An injection mould needs the plate that clamps its moving half to a horizontal press, closes its ejector box and passes on 800 kN of clamp force at up to 90 °C; 20 are needed a year. From the plate's centre in mm, toe clamps need 25 x 25 ledges outside the 200 x 300 body, within 280 overall width, while two spacers bear at x 62 to 100 each side, with M12 screws at x ±80, y 0 and ±90. On it stand support pillars with 23 mm end faces and M8 threads at (10, ±47), estimated at 80 kN each, 12 mm ejector guides with 16 x 5 heads at (±43, ±100), and rest buttons with 8 mm shanks at (±40, ±126), (±30, ±22) and (10, ±72); an M12 ejector rod enters centrally, and 13 mm screw heads must come out at (±22, ±93).

The press grips this plate by its long edges, and everything in the ejector box stands on it. At 250 x 300 x 25 mm it leaves a 25 mm ledge each side of the body. It is milled from C45 and ground parallel, because spacers and pillars share one face.

Each pillar presses on a ring between its 23 mm face and the 9 mm screw hole: 80,000 / (π/4 x (23² - 9²)) = 227 MPa, below the yield of C45 at about 305 MPa.

- M12 heads sink 13 mm and M8 heads 9 mm, so none touches the platen.
- The guides' heads sit in 5 mm counterbores on the outer face, where the platen traps them.
- The button holes go right through, so a button can be driven out from behind.
- A 35 mm hole passes the ejector rod. Four 14 mm holes let the 13 mm screw heads out with the plate in place.
- One end has an M6 thread for a lifting eye, as the plate weighs about 14 kg.

The model, in build123d:

```python
"""Bottom plate."""

from build123d import *

METRIC = {5: (0.8, 4.2, 5.5, 10), 6: (1, 5, 6.6, 11), 8: (1.25, 6.8, 9, 14), 12: (1.75, 10.2, 13.5, 20), 16: (2, 14, 17.5, 26)}
SINK = {5: 5.5, 6: 7, 8: 9, 12: 13}  # counterbore depths
THREAD = {5: 9, 6: 11, 8: 14, 12: 22}  # blind thread depths
EYE_THREAD = {6: 14.5, 16: 31}  # for eye bolts with shanks of 13 and 27
LENGTH = 300
CLAMP_W, CLAMP_T = 250, 25
MAIN_X, MAIN_YS = 80, (-90, 0, 90)
HANDLING_M = 6  # thread for a small eye in each loose plate
KNOCKOUT_D = 35
ACCESS_D = 14  # through the ejector box, for the core insert's screws
PART_X, PART_Y = 10, 47
GUIDE_D = 12
BUTTON_SHANK = 8
GUIDE_HEAD = 16
COLLAR_H = 5


def corners(x, y):
    return [(-x, -y), (x, -y), (x, y), (-x, y)]


def pair(x, y):
    return [(x, -y), (x, y)]


MAIN_SCREWS = [(side * MAIN_X, side * y) for side in (-1, 1) for y in MAIN_YS]
RETURNS = corners(40, 126)
GUIDES = corners(43, 100)
PARTS, INSERT_SCREWS = pair(PART_X, PART_Y), corners(22, 93)
BUTTONS = RETURNS + corners(30, 22) + pair(PART_X, 72)  # under the return pins and among the ejector pins
CENTRE = [(0, 0)]
UP = (0, 0, 1)
BACK = (0, 1, 0)
STAND = (Align.CENTER, Align.CENTER, Align.MIN)


def at(z, points):
    return [(x, y, z) for x, y in points]


def facing(point, way):
    return Plane(point, z_dir=way).location


def holes(mouths, way, *steps):
    """Stepped holes; each step is a diameter and its depth from the mouth."""
    with Locations(*[facing(mouth, way) for mouth in mouths]):
        for d, depth in steps:
            Cylinder(d / 2, depth, align=STAND, mode=Mode.SUBTRACT)


def drill_depth(m, depths=THREAD):
    return depths[m] + 2 * METRIC[m][0]


def tapped(mouths, way, m, depths=THREAD):
    holes(mouths, way, (m, depths[m]), (METRIC[m][1], drill_depth(m, depths)))


def counterbored(mouths, way, m, through):
    holes(mouths, way, (METRIC[m][2], through), (METRIC[m][3], SINK[m]))


with BuildPart() as plate:
    Box(CLAMP_W, LENGTH, CLAMP_T, align=STAND)
    counterbored(at(0, MAIN_SCREWS), UP, 12, CLAMP_T)
    counterbored(at(0, PARTS), UP, 8, CLAMP_T)
    holes(at(0, CENTRE), UP, (KNOCKOUT_D, CLAMP_T))
    holes(at(0, GUIDES), UP, (GUIDE_D, CLAMP_T), (GUIDE_HEAD + 1, COLLAR_H))
    holes(at(0, BUTTONS), UP, (BUTTON_SHANK, CLAMP_T))
    holes(at(0, INSERT_SCREWS), UP, (ACCESS_D, CLAMP_T))
    tapped([(0, -LENGTH / 2, CLAMP_T / 2)], BACK, HANDLING_M, EYE_THREAD)

result = plate.part
```
